One upright bar locks all five drawers of a crash cart by dropping 12 mm. Datum: the key's axis on the deck flange's rear face, bar locked; x right, y rear, z up, mm.

- Crank pin, 6 across, on a 12 throw: at (−12, 0) locked and (0, 12) open. It reaches y 10 to 15.
- Two guide posts along y, 8 across, at x −12 and 10, z −17. The bar runs between their shoulders at y 10 and their washers at y 13.8.
- Five latches on M5 shoulder screws, driven from the left into a face at x −29.5, y 0, z −63, −141, −219, −336 and −453; each has an M4 stop screw 15 lower.
- Deck flange: rear face y 0, lower edge z −26.
- Base: slot 3.5 x 7.6 centred at x −28, y 3.5, upper face z −674, free for 25 below.

A tug on a locked drawer pulls its latch forward with 200 N. A finger turns the key. 3,000 a year.

The bar needs one face for the latches and another, square to it, for the crank and guides, so it is an angle: 3 mm mild steel, laser-cut, bent once, tapped and zinc plated.

The latch leg is 23.5 mm deep in the direction of the tug and rests on the deck flange above and in the base's slot below. The fourth drawer is the worst, 310 mm from one support and 338 from the other: 200 x 310 x 338 / 648 = 32 N m. The leg alone then sees about 120 MPa, against 235.

Above z −40 the leg is cut back to clear the flange by 0.5 mm. Raised by 12 mm, that step still stays 2 mm below the flange.

A level slot, 6.5 mm high, turns the pin's quarter circle into 12 mm of lift. Two upright slots, 8.6 mm wide, run on the guides. The foot is 7 mm wide and reaches 23 mm below the base's face, so it stays in its slot when raised.

CAD program (OpenSCAD, mm):

```openscad
/*
Lock bar. Built in the cart's own frame, at its lower, locked height; the
brief's datum lies at (228, 180, 857). A tug on a drawer goes through the leg
of the latches (pawls) into the deck and the base.
*/

$fn = 96;
eps = 0.01;

COL = 40;
COL_Y = 200;
BASE_Z = 183;  // foot and head of the columns
DECK_Z = 897;
COL_L = DECK_Z - BASE_Z;
DECK_Y = COL_Y - COL / 2;
PITCHES = [78, 78, 117, 117, 234];
DRAWER_TOP = 811;
function sum_first(v, n) = n == 0 ? 0 : v[n - 1] + sum_first(v, n - 1);
HEADS = [for (i = [0:4]) DRAWER_TOP - sum_first(PITCHES, i)];
BOX_RIM = 11;
LOCK_X = 228;
LOCK_Z = 857;
THROW = 12;
PIN_D = 6;

// lock bar
BAR_T = 3;
BAR_Y = 192;
BAR_Z = [185, 868];
BAR_NECK = 817;
BAR_PLAY = 0.5;

// its front leg, and its foot in the base
BAR_X = 200;
BAR_EDGE = 170;
FOOT_Y = 183.5;
FOOT_W = 7;

PAWL_Y = 180;
PAWL_DOWN = 6;
PAWL_STOP = 15;
PAWL_Z = [for (head = HEADS) head - BOX_RIM - PAWL_DOWN];
GUIDE_X = [216, 238];
GUIDE_Z = 840;
GUIDE_D = 8;

BAR_END = GUIDE_X[1] + 11;
OUT_X = BAR_X - BAR_T / 2;
IN_X = BAR_X + BAR_T / 2;
OUT_Y = BAR_Y + BAR_T / 2;
IN_Y = BAR_Y - BAR_T / 2;
drilled = true;

function arc(c, r, from, to, n = 24) =
    [for (i = [0:n]) let (a = from + (to - from) * i / n) c + r * [cos(a), sin(a)]];

// length is overall, along x
module slot(length, d) {
    hull()
        for (s = [-1, 1])
            translate([s * (length - d) / 2, 0]) circle(d = d);
}

// the bent strip
module strip() {
    bend = [IN_X + BAR_T, IN_Y - BAR_T];
    translate([0, 0, BAR_Z[0]])
        linear_extrude(BAR_Z[1] - BAR_Z[0])
            polygon(concat(
                [[OUT_X, BAR_EDGE], [IN_X, BAR_EDGE]],
                arc(bend, BAR_T, 180, 90),
                [[BAR_END, IN_Y], [BAR_END, OUT_Y]],
                arc(bend, 2 * BAR_T, 90, 180)
            ));
}

module foot() {
    translate([BAR_X, FOOT_Y, BAR_Z[0]])
        rotate([90, 0, 90])
            linear_extrude(BAR_T, center = true)
                rotate(90) slot(50, FOOT_W);
}

// the crank's pin drives the bar up and down in this slot
module crank_slot() {
    translate([LOCK_X - THROW / 2, BAR_Y, LOCK_Z - 0.25])
        rotate([90, 0, 0])
            linear_extrude(2 * BAR_T, center = true)
                slot(THROW + 1 + PIN_D + 0.5, PIN_D + 0.5);
}

module guide_slots() {
    for (x = GUIDE_X)
        translate([x, BAR_Y, GUIDE_Z - THROW / 2])
            rotate([90, 0, 0])
                linear_extrude(2 * BAR_T, center = true)
                    rotate(90) slot(THROW + 1 + GUIDE_D + 0.6, GUIDE_D + 0.6);
}

module taps(down, d) {
    for (z = PAWL_Z)
        translate([OUT_X - eps, PAWL_Y, z - down])
            rotate([90, 0, 90])
                cylinder(h = BAR_T + 2 * eps, d = d);
}

difference() {
    union() {
        strip();
        foot();
    }

    // this edge bears on the deck's flange
    translate([BAR_X - 5, DECK_Y + BAR_PLAY - 20, BAR_NECK])
        cube([10, 20, 80]);

    // an equal angle below the head
    translate([BAR_X + 22, BAR_Y - 5, BAR_NECK - COL_L])
        cube([40, 10, COL_L]);

    crank_slot();
    guide_slots();

    if (drilled)
        for (t = [[0, 5], [PAWL_STOP, 4]])
            taps(t[0], t[1]);
}
```
